In a toy's battery bay, this piece joins the plus pole of one AA cell to the minus pole of its neighbour. Each toy has two, so 400,000 are needed a year.

Heights are from the bay's floor; x is from the middle between the two cells.
- The cell axes are at x = ±7.25, 7.3 mm high. The door's inner face is 14.6 mm high. At the end nearer the toy's head, a hook of the door passes over the middle of the piece, 13.8 mm high.
- A coil spring, 5 mm across, is soldered on in front of one cell. It presses that cell with about 6 N.
- Two hooked ribs on the bay's end wall, 24.7 mm apart, leave room for 0.5 mm of thickness. They are 6.5 mm high.
- At x = 0 the 1.5 mm floor has a slot of 4.2 × 0.9 mm, with a free space behind it. At the end nearer the toy's head that space is only 0.6 mm deep, up to the neck's collar.
- It carries 1 A at the start and 0.3 A in use.
- A cell being pulled out must not drag it along, and it must not corrode in a damp playroom.

A flat plate is enough to join two poles, so it is blanked from 0.5 mm brass strip. Brass conducts well, solders easily and bends without cracking. Nickel plating keeps the contact faces clean.

The plate is 24.5 mm wide and slides between the ribs with 0.2 mm of play. It reaches 5 mm beyond each cell's axis, so a pole that sits off centre still meets metal. At 13.3 mm high it stays 1.3 mm clear of the door's inner face and 0.5 mm clear of its hook. The upper corners are rounded by 1.5 mm and the lower ones by 0.5 mm.

The hooks stop it from tipping forward but not from sliding out with a cell. For that, a 4 mm tab passes through the floor's slot and is bent over behind it, with a 0.4 mm inner radius. It must lie flat on the floor, since the collar leaves it only 0.1 mm to spare. The tab leaves the die straight, so the piece needs only a blanking die, and the bend is made after fitting.

CAD program (build123d, mm):

```python
"""Bridge contact. Heights from the bay's floor run along y; z = 0 is the face toward the cells, and the bay's end wall is at z = 0.5."""

import math
from functools import cache
from build123d import *

DRAFT = 0.6
CELL_PITCH = 14.5
BAY_WALL = 1.5
CONTACT_T = 0.5
CONTACT_H = 13.3
BRIDGE_W = CELL_PITCH + 10
CONTACT_TAB, SOLDER_EYE = (4, 4, 0.4), (2.6, 1.2)  # the tab that is bent over behind the bay's floor: width, reach, bend radius; a solder eye, which this piece doesn't have: reach, diameter
CUT = Mode.SUBTRACT


def sin(degrees):
    return math.sin(math.radians(degrees))


def cos(degrees):
    return math.cos(math.radians(degrees))


def tan(degrees):
    return math.tan(math.radians(degrees))


def polar(centre, radius, degrees):
    return centre[0] + radius * cos(degrees), centre[1] + radius * sin(degrees)


def mirrored(points):
    """A whole outline from its half on the +u side."""
    return [*points, *((-p[0], *p[1:]) for p in reversed(points) if p[0])]


def outline(points):
    """A face through points (u, v); (u, v, r) rounds that corner, and (u, v, "arc") is a point on an arc between its neighbours."""
    with BuildSketch() as face:
        with BuildLine():
            for a, b, c in zip(points, [*points[1:], points[0]], [*points[2:], *points[:2]]):
                if b[2:] == ("arc",):
                    ThreePointArc(a[:2], b[:2], c[:2])
                elif a[2:] != ("arc",):
                    Line(a[:2], b[:2])
        make_face()
        for u, v, *round_ in points:
            if round_ and round_[0] != "arc":
                fillet(face.vertices().sort_by_distance((u, v, 0))[0], round_[0])
    flat = face.face()
    return flat if flat.normal_at().Z > 0 else -flat


def prism(plane, points, start, end, draft=DRAFT):
    """An outline (or a face), drawn at the height start over the plane and extruded to end; it narrows on the way by the draft."""
    face = points if isinstance(points, Face) else outline(points)
    face = plane.offset(start) * (face if end > start else -face)
    way = plane.z_dir * (end - start)
    if not draft:
        return Solid.extrude(face, way)
    top = face.outer_wire().offset_2d(-way.length * tan(draft), kind=Kind.INTERSECTION)
    return Solid.make_loft([face.outer_wire(), Pos(way) * top], ruled=True)


def rod(plane, at, d, start, end, draft=0.0):
    """A round boss or core pin along the plane's normal, d across at start, narrowing toward end by the draft."""
    base = Plane(plane.from_local_coords((*at, start)), x_dir=plane.x_dir, z_dir=plane.z_dir * (1 if end > start else -1))
    length = abs(end - start)
    return Solid.make_cone(d / 2, d / 2 - length * tan(draft), length, base) if draft else Solid.make_cylinder(d / 2, length, base)


FRONT = Plane.XZ  # (x, z); heights run toward -y
SIDE = Plane.YZ  # (y, z); heights run toward +x


def contact_outline(width, tab):
    """A plate that stands on the bay's floor (v = 0), and so much of the tab that passes through it."""
    half = CONTACT_TAB[0] / 2
    return mirrored([(half, -tab), (half, 0), (width / 2, 0, 0.5), (width / 2, CONTACT_H, 1.5)])


def contact(width, eye):
    """As set: its tab is bent over behind the floor, so that a cell can't drag it out."""
    tab_w, reach, radius = CONTACT_TAB
    centre, outer = (radius - BAY_WALL, -radius), radius + CONTACT_T
    bend = [polar(centre, outer, 90), (*polar(centre, outer, 135), "arc"), polar(centre, outer, 180), (-BAY_WALL - CONTACT_T, -reach), (-BAY_WALL, -reach),
            polar(centre, radius, 180), (*polar(centre, radius, 135), "arc"), polar(centre, radius, 90)]
    with BuildPart() as part:
        extrude(outline(contact_outline(width, BAY_WALL - radius)), CONTACT_T)
        add(prism(SIDE, bend, -tab_w / 2, tab_w / 2, 0))
        if eye:
            add(rod(FRONT, (0, -SOLDER_EYE[0]), SOLDER_EYE[1], 1, 3), mode=CUT)
    return part.part


@cache
def make_bridge_contact():
    return contact(BRIDGE_W, False)


result = make_bridge_contact()
```
